The upper frame of a stair-climbing carrier is a rectangle 1,644 mm wide. Its sides are 50 mm square and arrive at the rear corners cut to 45°; two inner rails meet the rear member's front face 443 mm either side of the middle. This rear member closes the frame.

On its back it carries two emergency stop stations, 745 mm either side of the middle, each with two M4 screws 84 mm apart and a 6 mm lead from its centre. The leads must run protected and come out forward, 180 and 210 mm right of the middle. Strap hooks need 22 mm holes 668 mm either side. With the 1,435 kg machine tied down on a truck, each hook pulls with 5.6 kN. It stands in rain, and 60 are built a year.

A hollow section takes the wiring: the stop leads run inside it. But each lead passes behind a hook hole, 77 mm from its station, where the tip of a strap hook would crush a bare lead, which can disable the stop. So a steel pipe 12 × 2 mm, 100 mm long, lies in the upper front corner behind each hook hole, and its 8 mm bore takes the 6 mm lead. Two plug welds hold it, through 6 mm holes in the front wall 35 mm either side of the hook hole, clear of the section that the hook hole weakens. The pipes are welded in before the tube joins the frame, and a steel draw wire is then left in each from the station's hole to the lead's hole in the front wall. The wire pulls the lead through after coating, and the pipe leaves the hook 33 mm of depth. I take 50 × 50 × 2.5 mm S355 tube, which matches the frame's sides, and saw both ends to 45°. The mitres close the corners without caps.

The back wall has two 22 mm hook holes, and at each stop station a 12 mm hole for the lead between two countersunk M4 rivet nuts. The front wall has two 12 mm holes, where rubber grommets keep the leads off the cut edge, and the pipes' four plug welds, which fill their holes.

A hook pulls between the inner rail and the corner, 225 mm from the rail on a span of 354 mm. With 5.6 kN that gives about 0.46 kN m, or roughly 100 MPa at the section weakened by the hook hole. The thin section is therefore enough as a beam, and it keeps weight off the tail; whether a hook bends the wall round its hole is to be tested. The tube is welded in and coated with the frame.

The model, in build123d:

```python
"""Tail tube. The subframe's rear end: it carries the stop stations, and their leads run inside it.

Origin in the middle of the tube; -Y is the machine's back, +X its right, Z up.
"""

from types import SimpleNamespace as Sizes
from build123d import *

TRACK_X = 638  # middle of each track
ROLLER_Z = 405
ROLLER = Sizes(bearing="6205", tube_d=66, tube_l=76, shoulder=31, width=44, rim=13, dish=14, seat=50, flange=80, flange_t=12, cap=56, hub_l=56, socket=36, screw=10, screw_l=30, ring=(68, 3))
SOCKET_Y, SLIDER_L = (150, 520), 495  # the idler's slider and the tube that it runs in
CLAMP = Sizes(y=478, block=(30, 10), screw=10, screw_l=30)  # holds the slider down in its socket
BEAM, KEEL, SOCKET, SLIDER, POST, RAIL, DECK_RAIL = (80, 50, 4), (60, 60, 3), (60, 60, 4), (50, 50, 4), (50, 50, 3), (50, 50, 2.5), (100, 50, 3)
DRIVE_PLATE_T = 12
CAP_T = 5
BEAM_Z = 253  # middle of the side beams and cross tubes
BEAM_TOP = BEAM_Z + BEAM[1] / 2
BEAM_Y = (155, 1925)
HULL_X = 468
HULL_FRONT = 268
CROSS_Y = (HULL_FRONT + BEAM[0] / 2, 730, 1320, 1880)
KEEL_X, KEEL_FRONT = 150, -40
KEEL_REAR = CROSS_Y[3] + BEAM[0] / 2  # short of the tail, which must clear the floor at the foot of a 35 degree stair
PANEL_SCREW_X, PANEL_SCREW_Z = 440, (344, 560)
VENT_D = 6  # drain and vent holes of closed tubes
DECK_W, DECK_L = 1644, 2176
SUB_Z = 638
SUB_UNDER = SUB_Z - RAIL[1] / 2
LASH_X, LASH_Y, LASH_D = 668, 896, 22  # from the middle of the ends and of the sides
DECK_RAM_X = 350
DRIVE_PLATE_X = HULL_X - DRIVE_PLATE_T  # inner face
REAR_WAYS = {"right stop": -210, "left stop": -180, "fuse": -150, "contactor": -100, "aerial": 189}
STOP = Sizes(x=745, body=(70, 42, 34), feet=(84, 0), hole=12)  # the stop stations, on the subframe's rear corners
GROMMET = Sizes(hole=12, bore=6, flange=16, barb=13.5, lip=1.5)
LEAD_PIPE = Sizes(d=12, wall=2, length=100, gap=0.2, weld_d=6, weld_x=35)  # keeps a strap hook off the stop lead behind each hook hole; plug-welded from the front
SENSOR_FEET = 66
CLEAR = {3: 3.4, 4: 4.5, 6: 6.6, 8: 9, 10: 11, 12: 13.5, 16: 17.5, 20: 20.5}
RIVET_NUT = {4: Sizes(hole=6, head=8, collar=(8.5, 1.5), thread=6), 6: Sizes(hole=9, head=11, collar=(12, 2), thread=8)}  # countersunk, in the walls of tubes


def corners(width, length):
    return sorted({(sx * width / 2, sy * length / 2) for sx in (-1, 1) for sy in (-1, 1)})


def tube_section(size):
    width, height, wall = size
    with BuildSketch(Plane.YZ, mode=Mode.PRIVATE) as section:
        RectangleRounded(width, height, 2 * wall)
        RectangleRounded(width - 2 * wall, height - 2 * wall, wall, mode=Mode.SUBTRACT)
    return section.sketch


TUBES = {  # section, length
    "Cross tube": (BEAM, 2 * TRACK_X - BEAM[0]),
    "Rear tube": (BEAM, 2 * DRIVE_PLATE_X),
    "Side beam": (BEAM, BEAM_Y[1] - BEAM_Y[0]),
    "Upright": (BEAM, ROLLER_Z - ROLLER.tube_d / 2 - CAP_T - BEAM_TOP),
    "Keel": (KEEL, KEEL_REAR - KEEL_FRONT),
    "Idler socket": (SOCKET, SOCKET_Y[1] - SOCKET_Y[0]),
    "Idler slider": (SLIDER, SLIDER_L),
    "Post": (POST, SUB_UNDER - BEAM_TOP),
    "Top rail": (RAIL, DECK_L - 2 * RAIL[0]),
    "Outrigger": (RAIL, DECK_W / 2 - RAIL[0] - HULL_X),
    "Deck rail": (DECK_RAIL, DECK_L - 2 * RAIL[0]),
    "Inner deck rib": (RAIL, 2 * DECK_RAM_X - DECK_RAIL[0]),
    "Outer deck rib": (RAIL, DECK_W / 2 - RAIL[0] - DECK_RAM_X - DECK_RAIL[0] / 2),
    "Side tube": (RAIL, DECK_L),
    "End tube": (RAIL, DECK_W),
    "Front tube": (RAIL, DECK_W),
    "Tail tube": (RAIL, DECK_W),
}
MITRED = ("Side tube", "End tube", "Front tube", "Tail tube")  # the long side is -Y
POST_MID = (SUB_UNDER + BEAM_TOP) / 2
TUBE_HOLES = {  # through one wall: place along the tube, the wall, diameter, whether that is the thread of a rivet nut
    "Cross tube": [(x, "-Y", 6, True) for x in (-PANEL_SCREW_X, PANEL_SCREW_X)],
    "Rear tube": [(x, "-Y", 6, True) for x in (-KEEL_X * 2, 0, KEEL_X * 2)],
    "Idler socket": [(CLAMP.y - sum(SOCKET_Y) / 2, "+Z", CLEAR[CLAMP.screw], False)],
    "Post": [(z - POST_MID, "-Y", 6, True) for z in PANEL_SCREW_Z],
    "Inner deck rib": [(x, "-Z", 4, True) for x in (-SENSOR_FEET / 2, SENSOR_FEET / 2)],
    "End tube": [(x, "-Y", LASH_D, False) for x in (-LASH_X, LASH_X)],
    "Front tube": [(x, "-Y", LASH_D, False) for x in (-LASH_X, LASH_X)] + [(x, "-Y", 6, True) for x in (-PANEL_SCREW_X, PANEL_SCREW_X)],
    "Tail tube": ([(x, "-Y", LASH_D, False) for x in (-LASH_X, LASH_X)] + [(x, "-Y", STOP.hole, False) for x in (-STOP.x, STOP.x)]
                  + [(x + u, "-Y", 4, True) for x in (-STOP.x, STOP.x) for u, _ in corners(*STOP.feet)] + [(-REAR_WAYS[f"{side} stop"], "+Y", GROMMET.hole, False) for side in ("left", "right")]),
    "Side tube": [(x, "-Y", LASH_D, False) for x in (-LASH_Y, LASH_Y)] + [(0, "-Z", VENT_D, False)],
    **{name: [(0, "-Z", VENT_D, False)] for name in ("Side beam", "Upright", "Keel", "Top rail", "Outrigger", "Deck rail", "Outer deck rib")},
}


def tube_wall(name, x, wall):
    """A point on the outside of a tube's wall, and the way out of it."""
    (width, height, _), _ = TUBES[name]
    out = {"-Y": (0, -1, 0), "+Y": (0, 1, 0), "+Z": (0, 0, 1), "-Z": (0, 0, -1)}[wall]
    return (x, out[1] * width / 2, out[2] * height / 2), out


name = "Tail tube"

size, length = TUBES[name]
with BuildPart() as tube:
    extrude(tube_section(size), amount=length / 2, both=True)
    if name in MITRED:
        with BuildSketch():
            with Locations((0, -size[0] / 2 - 1)):
                Trapezoid(length + 2, size[0] + 2, 45, align=(Align.CENTER, Align.MIN))
        extrude(amount=size[1], both=True, mode=Mode.INTERSECT)
    for x, wall, d, for_nut in TUBE_HOLES.get(name, []):
        point, out = tube_wall(name, x, wall)
        with Locations(Plane(point, z_dir=out)):
            if for_nut:
                CounterSinkHole(RIVET_NUT[d].hole / 2, RIVET_NUT[d].head / 2, size[2] + 1, 90)
            else:
                Hole(d / 2, size[2] + 1)
    pipe_mid = size[0] / 2 - size[2] - LEAD_PIPE.gap - LEAD_PIPE.d / 2  # forward and up from the tube's middle
    pipes = [(x, pipe_mid, pipe_mid) for x in (-LASH_X, LASH_X)]
    with Locations(*[Plane((x + u, y, z), z_dir=(0, 1, 0)) for x, y, z in pipes for u in (-LEAD_PIPE.weld_x, LEAD_PIPE.weld_x)]):  # the plug welds, which fill their holes
        Cylinder(LEAD_PIPE.weld_d / 2, LEAD_PIPE.d / 2 + LEAD_PIPE.gap + size[2] / 2, align=(Align.CENTER, Align.CENTER, Align.MIN))
    with Locations(*pipes):
        Cylinder(LEAD_PIPE.d / 2, LEAD_PIPE.length, rotation=(0, 90, 0))
        Cylinder(LEAD_PIPE.d / 2 - LEAD_PIPE.wall, LEAD_PIPE.length, rotation=(0, 90, 0), mode=Mode.SUBTRACT)

result = tube.part
```
